- One of four latches that hold a pool cleaner's tub to its shell. A wet thumb works it with 20 N or less.
- Datum: the hinge axis, 146.5 mm from the machine's axis; x outward, z up.
- Hinge: two lugs, 16 to 18.6 mm each side of centre, with 4.3 mm slots. They are open below, and a keeper screwed on at z −2 closes them.
- The shell's notch is 31.5 mm wide. Its roof is at z 4.5 at the outer face, x 8.5, and higher behind. The outside must follow the body's 155 mm radius.
- Above the notch, the shell's inner face is at x 5.2 from z 7.1 to 9.5, then steps in to x 4.7.
- The tub's catch faces down at z −17.5, out to x 4.2, then ramps up to its edge at x 5.5. Just below it the tub's wall is at x −1.3.
- A spring finger, its free end 14.2 mm to one side of centre and its face at x −4.7 from z −2 to −6.5, gives 0.6 mm. It must hold the latch open at 45°.
- Load: 25 N when lifted full of water.
- 200,000 a year.

The latch must spring at every use and pivot without grease, which points to moulded acetal.

The hook bears on the catch between x 1.5 and 4.2, outboard of the hinge, so the 25 N swings it further shut. To open, its crest must pass the catch's corner: √(4.2² + 17.5²) − √(1.5² + 17.5²) = 0.43 mm of spring, which the 2.5 mm front plate gives. I expect about 15 N to shut it, to be tested. The hook is 23.5 mm wide and 2 mm thick; 25 N at 4.5 mm makes 7 MPa.

A horn behind the shell's inner face stops the latch from swinging inward. A round lobe on each ear reaches 5.7 mm from the hinge. The one at the finger's free end pushes it back by 0.6 mm in passing, and rests behind it at 45°.

The plate is 29.5 mm wide and 38 mm long, so its end hangs well below the catch. Behind it, from x 6 to the tub's wall at x −1.3, are only 7.3 mm. A fingertip is 10 mm thick or more, so just its end hooks under the plate's edge; whether a wet hand can open the latch so is to be tested too. Trunnions are 4 mm.

The model, in FreeCAD:

```python
"""Buckle."""

import FreeCAD as App
import Part
from FreeCAD import Vector
from math import cos, pi, radians, sin, sqrt, tan

FINE = 0.6  # degrees: ribs, bosses and bores
RIM = 52
BODY_R = 155
BUCKLE_R, BUCKLE_Z, BUCKLE_W, BUCKLE_L, BUCKLE_T, BUCKLE_TOP, BUCKLE_NOSE = 146.5, 69.5, 29.5, 38, 2.5, 4.5, 6
HOOK_TIP = -0.9
HOOK_CREST = 1.5
HOOK_RAMP = 16
HOOK_T = 2
HOOK_ROOT = BODY_R - BUCKLE_R - BUCKLE_T
HOOK_Z = RIM - BUCKLE_Z
HORN_R, HORN_T, HORN_W, HORN_TOP = 151.6, 2.2, 22, 9  # the inward stop, behind the skirt
LOBE_X, LOBE_R = -3.4, 2.3  # the detent's cam
TRUNNION_D, TRUNNION_SPAN = 4, 39


def lean(height, draft=FINE):
    return abs(height) * tan(radians(draft))


def upright(x, z):
    return Vector(x, 0, z)


def polygon(points):
    return Part.Face(Part.makePolygon([*points, points[0]]))


def across(face, half):
    """A face on the XZ plane, extruded to both sides."""
    return face.translated(Vector(0, -half, 0)).extrude(Vector(0, 2 * half, 0))


def buckle_sides():
    """The buckle's width, drafted both ways from its hinge."""
    edge = [(x, BUCKLE_W / 2 - lean(x)) for x in (-10, 0, 10)]
    height = BUCKLE_L + 5
    points = [Vector(x, y, -height) for x, y in [*edge, *[(x, -y) for x, y in edge[::-1]]]]
    return polygon(points).extrude(Vector(0, 0, 2 * height))


def buckle_side(inset=0.0):
    """The buckle's side view, not yet hollowed; its hinge is the Y axis, and +X is outward."""
    face, top, nose = BODY_R - BUCKLE_R - inset, BUCKLE_TOP - inset, BUCKLE_NOSE - inset
    start, end = upright(face - nose, top), upright(face, top - nose)
    middle = upright(face - nose + nose * cos(pi / 4), top - nose + nose * sin(pi / 4))
    arc = Part.Arc(start, middle, end).toShape()
    rest = Part.makePolygon([end, upright(face, -40), upright(-1, -40), upright(-1, top), start])
    return Part.Face(Part.Wire([arc, *rest.Edges]))


def bowed(side):
    """A side view in the buckle's frame, swept round the robot's axis."""
    centre, axis = Vector(-BUCKLE_R, 0, 0), Vector(0, 0, 1)
    return side.rotated(centre, axis, -10).revolve(centre, axis, 20)


def buckle_shell():
    """The outer face follows the body's curve; the hollow behind it is straight."""
    half, bottom = BUCKLE_W / 2, BUCKLE_TOP - BUCKLE_L
    front = Part.makeBox(BODY_R - BUCKLE_R + 1, BUCKLE_W, BUCKLE_L + 5, Vector(0, -half, bottom))
    corners = [e for e in front.Edges
               if abs(e.CenterOfMass.z - bottom) < 0.01 and abs(abs(e.CenterOfMass.y) - half) < 0.01]
    front = front.makeFillet(4, corners)
    shell = front.common(bowed(buckle_side())).cut(across(buckle_side(BUCKLE_T), BUCKLE_W))
    return shell.common(buckle_sides())


def buckle_ears():
    half = BUCKLE_W / 2
    # where the lobe meets the hinge's barrel
    x = (LOBE_R**2 - BUCKLE_TOP**2 - LOBE_X**2) / (-2 * LOBE_X)
    z = sqrt(BUCKLE_TOP**2 - x**2)
    top, bottom = upright(0, BUCKLE_TOP), upright(0, -BUCKLE_TOP)
    mid_x, mid_z = -BUCKLE_TOP * sin(radians(30)), BUCKLE_TOP * cos(radians(30))
    arcs = [
        Part.Arc(top, upright(mid_x, mid_z), upright(x, z)).toShape(),
        Part.Arc(upright(x, z), upright(LOBE_X - LOBE_R, 0), upright(x, -z)).toShape(),
        Part.Arc(upright(x, -z), upright(mid_x, -mid_z), bottom).toShape(),
    ]
    arm = Part.makePolygon([
        bottom,
        upright(HOOK_ROOT + 1, -BUCKLE_TOP),
        upright(HOOK_ROOT + 1, 0),
        upright(2, 3.5),
        top,
    ])
    ears = across(Part.Face(Part.Wire([*arcs, *arm.Edges])), half + 1)

    wide = (BUCKLE_W - 2 * BUCKLE_T + 0.3) / 2
    narrow = wide - lean(20)
    gap = polygon([
        Vector(-10, -wide, -10),
        Vector(10, -narrow, -10),
        Vector(10, narrow, -10),
        Vector(-10, wide, -10),
    ]).extrude(Vector(0, 0, 20))
    return ears.common(buckle_sides()).cut(gap)


def make_buckle():
    """The hook bears 1.5 to 4.2 outboard of the hinge, so a load holds it shut. Its ramp rides over the catch's and springs it by 0.43:
    about 15 N on the tab should shut it, and 10 N open it; both are still to be tested."""
    back, hook, half, horn = HOOK_ROOT, HOOK_Z, BUCKLE_W / 2, HORN_R - BUCKLE_R
    tip = hook - (HOOK_CREST - HOOK_TIP) * tan(radians(HOOK_RAMP))

    stop = bowed(polygon([
        upright(horn - HORN_T, BUCKLE_TOP - 1.2),
        upright(horn, BUCKLE_TOP - 2),
        upright(horn, HORN_TOP - 0.6),
        upright(horn - 0.6, HORN_TOP),
        upright(horn - HORN_T, HORN_TOP + 0.05),
    ]))
    stop = stop.common(Part.makeBox(back, HORN_W, HORN_TOP + 1, Vector(0, -HORN_W / 2, 0)))

    barb = across(polygon([
        upright(back + 1, hook),
        upright(HOOK_CREST, hook),
        upright(HOOK_TIP, tip),
        upright(HOOK_TIP, hook - HOOK_T + 0.15),
        upright(back + 1, hook - HOOK_T),
    ]), half - 3)
    tip_edges = [e for e in barb.Edges if e.CenterOfMass.distanceToPoint(upright(HOOK_TIP, tip)) < 0.01]
    barb = barb.makeFillet(0.4, tip_edges)

    trunnions = [
        Part.makeCylinder(TRUNNION_D / 2, TRUNNION_SPAN / 2 - (half - 1), Vector(0, side * (half - 1), 0), Vector(0, side, 0))
        for side in (-1, 1)
    ]
    return buckle_shell().fuse([*buckle_ears().Solids, barb, stop, *trunnions]).removeSplitter()


result = make_buckle()
Part.show(result)
```
